- Turns a pinion's rotation into the 750 mm stroke of a robot's vertical arm.
- Datum: the floor of the aluminium channel that holds it, at mid-length.
- Channel: 22.6 mm wide up to 2.8 above the floor, then 19.6 wide; open on top. End blocks close it 870 mm apart.
- Two 3 mm spring pins, driven in from below once the rack is in the channel, stand 3 mm out of the floor, 7.85 either side of the middle.
- Pinion: steel, 16 teeth, module 1, 20° pressure angle, profile shift +0.5, 18 mm wide, axis 14.5 above the floor.
- Tooth force up to 265 N, either way; 1 m/s.
- No grease, carton dust, 5 to 40 °C.
- 600 a year.

Without grease a polymer rack suits a steel pinion, so this is an acetal profile with its teeth cut afterwards. The section is a tee: a foot 22 wide and 2.5 thick slides into the channel and can't lift out, with 19 mm of tooth width above.

The pinion's shift puts the pitch line 8.5 mm below its axis, 6 above the floor. Tooth bending is about 265 / (18 × 1 × 0.48) = 31 MPa, half of acetal's yield. Backlash of 0.08 mm is cut into the rack.

Acetal grows more than the channel. The rack is therefore 867.1 mm long, 276 pitches, and held only at its middle. Each end has about 1.5 mm free, and 20 K needs 0.75. The two pin holes each lie under a tooth, where the section is thickest; the pins press with 265 / (2 × 3 × 3) = 15 MPa. Slits of 1 x 10 mm pass through every fifteenth tooth gap.

The part in CadQuery (millimetres):

```python
"""Rack, along x from its middle; the channel's floor is z = 100. It ends in the middle of a tooth gap. Two pins hold it at its middle, and each end has 1.5 to grow, enough for 38 K."""

import math
import cadquery as cq

MODULE, PINION_Z = 1, 114.5
PINION_TEETH = 16
PINION_SHIFT = 0.5
BACKLASH = 0.08
TOOTH_PITCH = math.pi * MODULE
PRESSURE_ANGLE = 20
RACK_Z = PINION_Z - MODULE * (PINION_TEETH / 2 + PINION_SHIFT)  # pitch line
RACK_W, RACK_FOOT_W, RACK_FOOT_T, RACK_BASE = 19, 22, 2.5, 100
RACK_TEETH, RACK_SLIT_FIRST, RACK_SLIT_STEP, RACK_SLIT_W, RACK_SLIT_L = 276, 12, 15, 1, 10
RACK_L = RACK_TEETH * TOOTH_PITCH
RACK_SLIT_XS = [k * TOOTH_PITCH - RACK_L / 2 for k in range(RACK_SLIT_FIRST, RACK_TEETH, RACK_SLIT_STEP)]
RACK_PIN_XS = [s * 2.5 * TOOTH_PITCH for s in (-1, 1)]  # each under a tooth
RACK_PIN_D = 3
RACK_PIN_DEEP = 3.3

top, root = RACK_Z + MODULE, RACK_Z - 1.25 * MODULE
gap = lambda z: TOOTH_PITCH / 4 + BACKLASH / 2 + (z - RACK_Z) * math.tan(math.radians(PRESSURE_ANGLE))
tooth = [(gap(root), root), (gap(top), top), (TOOTH_PITCH - gap(top), top), (TOOTH_PITCH - gap(root), root)]
side = [(RACK_L, root), (RACK_L, RACK_BASE), (0, RACK_BASE), (0, root)] + [(k * TOOTH_PITCH + x, z) for k in range(RACK_TEETH) for x, z in tooth]
side = [(x - RACK_L / 2, z) for x, z in side]

base = cq.Workplane("XY", origin=(0, 0, RACK_BASE))
foot = base.box(RACK_L, RACK_FOOT_W, RACK_FOOT_T, centered=(True, True, False))
slits = (
    base.pushPoints([(x, 0) for x in RACK_SLIT_XS])
    .slot2D(RACK_SLIT_L, RACK_SLIT_W, 90)
    .extrude(top - RACK_BASE)
)
pins = base.pushPoints([(x, 0) for x in RACK_PIN_XS]).circle(RACK_PIN_D / 2).extrude(RACK_PIN_DEEP)
rack = (
    cq.Workplane("XZ", origin=(0, RACK_W / 2, 0))
    .polyline(side)
    .close()
    .extrude(RACK_W)
    .union(foot)
    .cut(slits)
    .cut(pins)
)

result = rack
```
